Bottom plate of a lifting film carriage. It carries the film roll and the lower ends of rollers, gate and dancer.

Datum: middle of the back plate's mast side; x sideways, y away from the mast, mm.

- Back channel, welded on top: x ±82, y 0 to 70. Side shields: x ±83, y 58 to 172.
- Roll post, M12: (262, 197). A caught fall puts 4.4 kN on it.
- Roller shafts, 20 mm: (30, 216), (−93, 216); bearing units on M8 at y ±35.5.
- M6 pivots: gate (−150, 271), dancer (−228, 144).
- Gate: 6 mm lock pin (55, 279); M8 stops (8, 252), (−147, 225); ramp on the edge y 302 at x 50.
- 10 mm sliding hangers: (55, 22), (128, 274), (−140, 200), (−120, 107).
- M12 × 1 switches: (60, 152), (−62, 144).
- 200 a year.

All these axes must agree with each other, so they go into one laser-cut plate, 8 mm thick and flat.

The roll post decides the steel. It stands on an ear beyond the side shields. Where the ear begins, at x = 150, the plate is 161 mm wide. The lever to the post is 112 mm, so a caught fall gives 4,400 × 0.112 = 493 N·m. On 161 × 8² / 6 = 1,717 mm³ that is 287 MPa. S235 would yield; S355 holds.

The outline follows the parts it carries: straight along the gate's edge, stepped in behind the dancer, and with 25 mm radii on the ear. A window 96 × 100 mm lies just beyond the back plate.

Hangers slide in 11 mm holes, and the shafts pass through 26 mm ones, since their bearing units locate them. The lock pin's hole has 1 mm of play, so the gate shuts without forcing. M8 and M12 × 1 threads are cut straight into the 8 mm plate.

The model, in CadQuery:

```python
"""Carriage floor, in the machine's axes: y is 128 more than in the brief, z points up, and the plate's top lies at z = 134."""

import cadquery as cq

CLEAR = {3: 3.4, 4: 4.5, 5: 5.5, 6: 6.6, 8: 9, 10: 11, 12: 13.5}

GATE_LIFT = 8
GATE_INDEX = (12, 6, GATE_LIFT)
BACK_Y = 128
FLOOR_Z = 134
FLOOR_T = 8
COVER_Y = (222, 430)
POST = (262, 325)
EAR_X, EAR_Y, EAR_R = 308, (265, 405), 25  # the floor plate's ear under the roll
FLOOR_LINE = [(120, COVER_Y[1]), (-175, COVER_Y[1]), (-175, 330), (-246, 290), (-246, 254), (-88, 210), (-88, BACK_Y - 6), (88, BACK_Y - 6), (150, EAR_Y[0])]
SLOW = (30, 344)
FAST = (-93, 344)
UNIT_SCREWS = [(x, y + dy) for x, y in (SLOW, FAST) for dy in (-35.5, 35.5)]
GATE_AT = (-150, 399)
GATE_SWING = 80
GATE_LOCK = (205, 8)
GATE_EDGE = -12
TAIL_EDGE = -4
DANCER_AT = (-228, 272)
GATE = cq.Location((*GATE_AT, 0))
GATE_SWUNG = cq.Location((*GATE_AT, 0), (0, 0, 1), GATE_SWING)
GATE_STOPS = [
    (GATE * cq.Location((158, GATE_EDGE - 6.5, 0))).toTuple()[0],
    (GATE_SWUNG * cq.Location((-45, TAIL_EDGE - 6.5, 0))).toTuple()[0],
]  # the arm meets an M8 head
HANGERS = [(55, 150), (128, 402), (-140, 328), (-120, 235)]
HANGER_D = 10
TRIP_SWITCHES = [(60, 280), (-62, 272)]


def span(x0, x1, y0, y1, r):
    """A block as thick as the floor, with its upright edges rounded by r."""
    return (
        cq.Workplane("XY", origin=(0, 0, FLOOR_Z))
        .center((x0 + x1) / 2, (y0 + y1) / 2)
        .rect(x1 - x0, y1 - y0)
        .extrude(-FLOOR_T)
        .edges("|Z")
        .fillet(r)
    )


floor = (
    cq.Workplane("XY", origin=(0, 0, FLOOR_Z))
    .polyline([(EAR_X, EAR_Y[1]), *FLOOR_LINE, (EAR_X, EAR_Y[0])])
    .close()
    .extrude(-FLOOR_T)
    .edges("|Z")
    .edges(">X")
    .fillet(EAR_R)
    .cut(span(-66, 30, 146, 246, 15))
)

result = (
    floor
    .pushPoints([POST]).hole(12.2)
    .pushPoints([SLOW, FAST]).hole(26)
    .pushPoints(UNIT_SCREWS).hole(8)
    .pushPoints(GATE_STOPS).hole(8)
    .pushPoints([GATE_AT, DANCER_AT]).hole(CLEAR[6])
    .pushPoints([(GATE_AT[0] + GATE_LOCK[0], GATE_AT[1] + GATE_LOCK[1])]).hole(GATE_INDEX[1] + 1)
    .pushPoints(HANGERS).hole(HANGER_D + 1)
    .pushPoints(TRIP_SWITCHES).hole(12)
)
```
